- Carries one finger of a gripper and slides 8.1 mm outward, pulled and pushed by a hook.
- Datum: centre of the outer face; inward and up from it, jaw closed. The gripper's axis lies 40.8 inward.
- Guide, hard-anodised aluminium: 14 wide, from −7.5 to +13.5; three grooves a side at −3.5, +3 and +9.5, each 4.06 high at the wall before its edges are chamfered 0.45, 2.96 deep, 15° flanks.
- Hook: head 10 wide, 3.5 thick, edges chamfered 0.4, shoulders relieved over the lowest 1.2; neck 3.8 wide and 3.5 long with 0.5 root radii. Its back leans 35° inward going up, from 14.3 inward at height −7; it is 14 high and rises 11.6 to open. At assembly it waits 18.2 up while the jaw slides in.
- Finger carrier on the outer face: M6 screw on the axis, 3 mm dowels at (±4, +7), 3.5 long.
- Finger: 453 N outward at +40. A jammed jaw is pulled with 2,740 N square to the hook.
- Greased; 900 a year.

Sliding under load on small faces calls for a hard skin over a tough core: 16MnCr5, milled from bar, case-hardened, ground on ribs and T-slot, and phosphated to hold grease.

The core is 13.92 mm wide with three ribs a side, 2.8 mm high, which carry the finger's 18 N m. The T-slot leaves 0.05 mm round the hook's head. Its lips stand 5 mm apart, so their edges clear the neck's root radii and bear on flat steel.

The lips are 3 mm thick. Fully open, about 6 mm of their length still bears. A jammed jaw puts 1,370 N on each lip, 1.5 mm from its root: 1,370 × 1.5 / (6 × 3² / 6) = 230 MPa, which the steel carries.

The inner end is cut parallel to the hook. The lips stop at +10.5, below the jaw's top at +13, so the jaw passes under the waiting hook. A groove in the slot's floor stores grease.

CAD program (CadQuery, mm):

```python
"""Base jaw. The origin lies on the jaw's axis, in the face that takes the finger carrier; x points outward, z up.
Sizes named _Z are heights above the gripper's mounting face, which lies 38.5 below the origin."""

import math
import cadquery as cq

EDGE = 0.3  # broken edges and lead-ins
PITCH = {3: 0.5, 4: 0.7, 5: 0.8, 6: 1.0, 8: 1.25}
CORE = {3: 2.5, 4: 3.3, 5: 4.2, 6: 5.0, 8: 6.8}
DRILL_POINT = 0.3  # length of a 118 degree point over its diameter
JAW_Z = 38.5
FLOOR_Z = 31
MAIN_M = 6
WEDGE_ANGLE = 35
SLOPE = math.tan(math.radians(WEDGE_ANGLE))
HOOK_Z, HOOK_H = FLOOR_Z + 0.5, 14
HOOK_REACH = 26.5  # the foot of a hook's back, from the axis
HOOK_W = 10
HOOK_T = 3.5
NECK_W = 3.8
NECK_R = 0.5
GUIDE_W = 14
GUIDE_TOP_Z = 52
RIB_Z, RIB_PITCH = 41.5, 6.5
RIB_BASE, RIB_H, RIB_ANGLE = 4, 2.8, 15
ROOT_R = 0.5  # in the corners of ribs and T-slot
JAW_W = GUIDE_W - 0.08
JAW_LOW_Z, JAW_HIGH_Z = HOOK_Z, GUIDE_TOP_Z - 0.5
JAW_END = 40.8
JAW_LEAD = (0.3, 0.5)  # across and along, all round the jaw's inner end
HOOK_PLAY = 0.05  # a side
NECK_PLAY = NECK_R + 2 * HOOK_PLAY  # a side: the lips' edges clear the neck's root radii, and the lips bear flat on the ground shoulders
LIP_T = 3
UNDER_LIPS = HOOK_T + HOOK_PLAY + LIP_T
GREASE_D, GREASE_DEPTH = 2.5, 0.4  # a groove along the T-slot's floor
LIP_TOP_Z = 49  # the lips end below the jaw's top, so that the jaw slides in under the raised hook
WINDOW_W, WINDOW_TO, WINDOW_R = HOOK_W + 0.5, 12.3, 2.2
JAW_THREAD = 9
PIN_D, PIN_L, PIN_IN = 3, 8, 4.5  # ISO 8734, pressed into the finger carrier by PIN_IN
PIN_OUT = PIN_L - PIN_IN
PIN_SLIP_D = PIN_D + 0.03
JAW_PINS = ((-4, 7), (4, 7))  # across and up from the jaw's axis


def hook_plane(x, z):
    """Square to a hook, at the foot of its back: x across the hook, y out of its back, z up along it."""
    return cq.Plane(origin=(x, 0, z), xDir=(0, -1, 0), normal=(-SLOPE, 0, 1))


RIB_LEVELS = [RIB_Z + k * RIB_PITCH for k in (-1, 0, 1)]


def drilled_depth(size, thread):
    """A blind hole's full diameter goes two pitches past its thread."""
    return thread + 2 * PITCH[size]


def hole(*stages, mouth=0):
    """A stepped hole from the origin into the jaw: (diameter, depth) for each stage, a chamfered mouth and the drill's point."""
    first, (last, bottom) = stages[0][0] / 2, stages[-1]
    corners, top = [(0, 0), (first + mouth, 0)], mouth
    for d, depth in stages:
        corners += [(d / 2, -top), (d / 2, -depth)]
        top = depth
    corners.append((0, -bottom - DRILL_POINT * last))
    return cq.Workplane("ZX").polyline(list(dict.fromkeys(corners))).close().revolve(360, (0, 0), (0, 1))


def tapped(size, thread):
    """The stages of a blind tapped hole."""
    return (size, thread), (CORE[size], drilled_depth(size, thread))


def rib_half(y, play=0):
    """Half the height of a rib, or with play of its groove, at y from the jaw's middle."""
    return RIB_BASE / 2 - (y - JAW_W / 2) * math.tan(math.radians(RIB_ANGLE)) + play / math.cos(math.radians(RIB_ANGLE))


def ribbed_section(width, low, high, flank_play=0, tip_play=0):
    """Corners of a jaw's section, or with play of its guide's, as (across, height)."""
    root, tip = width / 2, JAW_W / 2 + RIB_H + tip_play
    side = [(root, low)]
    for z in RIB_LEVELS:
        side += [(y, z + up * rib_half(y, flank_play)) for y, up in ((root, -1), (tip, -1), (tip, 1), (root, 1))]
    side.append((root, high))
    return side + [(-y, z) for y, z in reversed(side)]


def at_root(edge, width):
    """Whether a rib meets the core of the section in this edge."""
    c = edge.Center()
    return abs(abs(c.y) - width / 2) < 0.001 and abs(c.z + JAW_Z - RIB_Z) < 1.5 * RIB_PITCH - ROOT_R


def jaw_bar(inset, short):
    """A jaw's section, cut off on the slant at its inner end, short of the lips' face."""
    width = JAW_W - 2 * inset
    section = ribbed_section(width, JAW_LOW_Z + inset, JAW_HIGH_Z - inset, -inset, -inset)
    end = hook_plane(HOOK_REACH - JAW_END + short, HOOK_Z - JAW_Z).toWorldCoords((0, -UNDER_LIPS, 0))
    kept = (
        cq.Workplane(cq.Plane(origin=end, xDir=(0, -1, 0), normal=(1, 0, SLOPE)))
        .rect(4 * JAW_END, 4 * JAW_END)
        .extrude(2 * JAW_END)
    )
    return (
        cq.Workplane("YZ", origin=(0, 0, -JAW_Z))
        .polyline(section)
        .close()
        .extrude(-JAW_END)
        .edges("|X")
        .filter(lambda e: at_root(e, width))
        .fillet(ROOT_R + inset)
        .intersect(kept)
    )


def inner_end(bar):
    return bar.faces("<X").val().outerWire()


# The ribbed bar, with a lead-in round its slanted end
bar, nose = jaw_bar(0, JAW_LEAD[1]), jaw_bar(JAW_LEAD[0], 0)
lead = cq.Solid.makeLoft([inner_end(bar), inner_end(nose)], True)
jaw = bar.union(cq.Workplane(obj=lead))

# T-slot for the hook, with a grease groove, and the window by which the hook comes in
slot = (
    cq.Sketch()
    .push([(0, -HOOK_T / 2)])
    .rect(HOOK_W + 2 * HOOK_PLAY, HOOK_T + 2 * HOOK_PLAY)
    .reset()
    .vertices()
    .fillet(ROOT_R)
    .reset()
    .push([(0, -UNDER_LIPS)])
    .rect(NECK_W + 2 * NECK_PLAY, 2 * UNDER_LIPS)
    .reset()
    .push([(0, HOOK_PLAY + GREASE_DEPTH - GREASE_D / 2)])
    .circle(GREASE_D / 2)
    .reset()
    .clean()
)
jaw = jaw.cut(
    cq.Workplane(hook_plane(HOOK_REACH - JAW_END, HOOK_Z - JAW_Z)).placeSketch(slot).extrude(JAW_END, both=True)
)
window = (
    cq.Workplane("XY", origin=(WINDOW_TO / 2 - JAW_END, 0, LIP_TOP_Z - JAW_Z))
    .rect(WINDOW_TO, WINDOW_W)
    .extrude(HOOK_H)
    .edges("|Z")
    .fillet(WINDOW_R)
    .faces("<Z")
    .edges()
    .fillet(ROOT_R)
)
jaw = jaw.cut(window)

jaw = jaw.cut(hole(*tapped(MAIN_M, JAW_THREAD)))
for y, z in JAW_PINS:
    jaw = jaw.cut(hole((PIN_SLIP_D, PIN_OUT + 1), mouth=EDGE).translate((0, y, z)))

result = jaw
```
